- The hollow shaft that carries a robot's head and lets its wires through.
- Datum: the lower face of the neck bearing, z up; angles from the front, counter-clockwise seen from above.
- Bearing: 20 mm bore, z 0 to 7, inner ring 23.8 mm outside.
- Clutch hub below: z −11.6 to 0, keyed by three flats 9.1 mm from the axis at 60°, 180° and 300°, up to z −4.
- Retaining plate at z −11.6: three 2.2 mm screws at 7.3 mm radius, at 0°, 120° and 240°. It must clamp hub and inner ring.
- Head: a 2 mm floor with a 23.5 mm centre hole rests at z 25, a 2 mm frame on it. Both have holes at 16.5 mm radius: for 2.9 mm screws at 60°, 180° and 300°, for 2 mm pins at 0° and 120°.
- Plugs of 9.25 × 3.2 mm pass through.
- Loads: 100 N down, 20 N up, 0.12 N m.
- Room: 22 mm radius above z 13.
- 50,000 a year.

One acetal moulding replaces a turned tube and a flange. Acetal is stiff, holds size in damp air and takes thread-forming screws.

No moulded journal is round enough to fit a bearing directly. This one is 19.76 mm at the top, and six crush ribs, 0.12 mm tight, centre it. One piece of steel forms it, so no parting line lies on the seat. A 23.2 mm shoulder rests on the inner ring and carries the 100 N.

The lower end stops 0.3 mm short of the retaining plate, so the screws clamp hub and ring instead of the spindle's own end. The hub drives it through three flats.

The bore is 15 mm at the bottom and widens to 19 mm above the bearing. Three lobes inside it hold the plate's screws, placed between the flats, where the wall is thicker.

On top, a 2 mm flange of 20 mm radius carries the head, with bosses 9 mm deep for the screws. Two pins at unequal spacing let the head fit one way only.

The part in build123d (millimetres):

```python
"""Spindle. The lower face of the neck bearing is at z = 85 here, and the front is -y."""

import math
from build123d import *

WALL = 2  # wall of the inner mouldings
DRAFT = 0.6
SMALL_PILOT = 1.7
PILOT = 2.3
BOSS = 6.2
PILOT_DEPTH = 9
DOWEL = 2
BEARING_BORE = 20
BEARING_W = 7
BEARING_Z = 85
BEARING_TOP = BEARING_Z + BEARING_W
JOURNAL_GAP = 0.12
CRUSH, CRUSH_D, CRUSH_RIBS = 0.12, 1.6, range(30, 360, 60)
NIP = 0.3  # the spindle ends so far short of the retaining plate, which therefore clamps hub and inner ring
INNER_SHOULDER = 23.2
SHAFT_L = 10
FLATS_L = 6
MOTOR_Z = 71.5
GEAR_Z = MOTOR_Z + SHAFT_L - FLATS_L
GEAR_W = 5.5
SHIM_T = 0.5
WAVE_FITTED = 1.6
HUB_FLAT_R = 9
HUB_FLATS = (60, 180, 300)
HUB_PLAY = 0.11
HUB_Z = GEAR_Z - SHIM_T - WAVE_FITTED
SPINDLE_Z = HUB_Z + NIP
RETAINER_SCREW_R = 7.3
RETAINER_SCREWS = (0, 120, 240)
LOBE_D = 4.4
SPINDLE_BORE, SPINDLE_TOP_BORE, SPINDLE_FLANGE_R, SPINDLE_SCREW_R, SPINDLE_SCREWS = 15, 19, 20, 16.5, (60, 180, 300)
SPINDLE_DOWELS = (0, 120)  # they locate the collar and the head frame, one way only
COLLAR_FLOOR_Z = 110
COLLAR_FLOOR_TOP = COLLAR_FLOOR_Z + WALL
ON_FLOOR = (Align.CENTER, Align.CENTER, Align.MIN)


def tan(degrees):
    return math.tan(math.radians(degrees))


def around(radius, bearings, y=0):
    """Points on a circle about the axis, by their bearings."""
    return [(radius * math.sin(math.radians(b)), y - radius * math.cos(math.radians(b))) for b in bearings]


def posts(points, d, tip, root, mode=Mode.ADD, plane=Plane.XY, draft=DRAFT):
    """Round posts, or the holes that core pins leave: d across at the tip, wider by the draft toward the root."""
    length = abs(root - tip)
    with Locations(plane), Locations(*[Location((x, y, tip), (0 if root > tip else 180, 0, 0)) for x, y in points]):
        if draft:
            Cone(d / 2, d / 2 + length * tan(draft), length, align=ON_FLOOR, mode=mode)
        else:
            Cylinder(d / 2, length, align=ON_FLOOR, mode=mode)


def pilots(points, d, mouth, floor, plane=Plane.XY):
    """Drafted holes for thread-forming screws, d across at half their depth."""
    posts(points, d - abs(floor - mouth) * tan(DRAFT), floor, mouth, Mode.SUBTRACT, plane)


def dowels(points, root, length, d=DOWEL):
    """Locating pins with a tapered tip; they point down if the length is negative."""
    lead = math.copysign(0.4, length)
    posts(points, d, root + length - lead, root, draft=0)
    posts(points, d - 2 * abs(lead) * tan(30), root + length, root + length - lead, draft=30)


def ribs(places, length, thickness, tip, root, mode=Mode.ADD, plane=Plane.XY):
    """Straight ribs of that length and thickness at the tip, wider by the draft toward the root."""
    grow = 2 * abs(root - tip) * tan(DRAFT)
    for place in places:
        with BuildSketch(plane.offset(root)) as foot:
            with Locations(place):
                Rectangle(length + grow, thickness + grow)
        with BuildSketch(plane.offset(tip)) as top:
            with Locations(place):
                Rectangle(length, thickness)
        loft([foot.sketch, top.sketch], ruled=True, mode=mode)


def turned(*points):
    """The solid that a (radius, height) polygon sweeps about z."""
    with BuildPart() as ring:
        with BuildSketch(Plane.XZ):
            Polygon(*points, align=None)
        revolve(axis=Axis.Z)
    return ring.part


def crush_ribs(radius, tip, root):
    """Round ribs along a bearing's seat, each with a lead-in at its tip."""
    lead = math.copysign(1.5, root - tip)
    posts(around(radius, CRUSH_RIBS), CRUSH_D, tip + lead, root, draft=0)
    posts(around(radius, CRUSH_RIBS), CRUSH_D - 2 * abs(lead) * tan(15), tip, tip + lead, draft=15)


def journal(grow=0, low=SPINDLE_Z):
    """The spindle's lower end: it passes through bearing 6804, and has three flats for the clutch hub."""
    with BuildPart() as end:
        posts([(0, 0)], BEARING_BORE + 2 * (grow - JOURNAL_GAP - (BEARING_TOP - low) * tan(DRAFT)), low, BEARING_TOP)
        ribs([Rot(0, 0, b) * Pos(0, -HUB_FLAT_R - grow - WALL) for b in HUB_FLATS], BEARING_BORE / 2, 2 * WALL,
             GEAR_Z + GEAR_W + 4 * (HUB_PLAY - grow), low, Mode.SUBTRACT)
    return end.part


flange_z, shoulder, lead = COLLAR_FLOOR_Z - WALL, INNER_SHOULDER / 2, 0.4
top_r, top_z = shoulder + (flange_z - BEARING_TOP) * tan(DRAFT), COLLAR_FLOOR_TOP - lead
lobes, bosses = around(RETAINER_SCREW_R, RETAINER_SCREWS), around(SPINDLE_SCREW_R, SPINDLE_SCREWS)
with BuildPart() as bore:  # the harness's way, with three lobes for the retainer's screws
    add(turned((0, SPINDLE_Z), (SPINDLE_BORE / 2, SPINDLE_Z), (SPINDLE_BORE / 2 + 0.4, BEARING_TOP), (SPINDLE_TOP_BORE / 2, BEARING_TOP + 3),
               (SPINDLE_TOP_BORE / 2 + 0.2, top_z), (0, top_z)))
    posts(lobes, LOBE_D, SPINDLE_Z + PILOT_DEPTH, SPINDLE_Z, Mode.SUBTRACT)
with BuildPart() as spindle:
    add(journal())
    chamfer(spindle.edges().group_by(Axis.Z)[0], lead)
    add(turned((0, BEARING_TOP), (shoulder, BEARING_TOP), (top_r, flange_z), (SPINDLE_FLANGE_R, flange_z), (SPINDLE_FLANGE_R, COLLAR_FLOOR_Z),
               (shoulder, COLLAR_FLOOR_Z), (shoulder, top_z - lead), (shoulder - lead, top_z), (0, top_z)))
    add(bore.part, mode=Mode.SUBTRACT)
    crush_ribs((BEARING_BORE - CRUSH_D) / 2 + CRUSH, BEARING_Z + 0.5, BEARING_TOP)
    posts(bosses, BOSS, flange_z - PILOT_DEPTH, flange_z)
    dowels(around(SPINDLE_SCREW_R, SPINDLE_DOWELS), COLLAR_FLOOR_Z, 2 * WALL + 0.5)
    pilots(lobes, SMALL_PILOT, SPINDLE_Z, SPINDLE_Z + PILOT_DEPTH - 1.5)
    pilots(bosses, PILOT, COLLAR_FLOOR_Z, flange_z - PILOT_DEPTH)

result = spindle.part
```
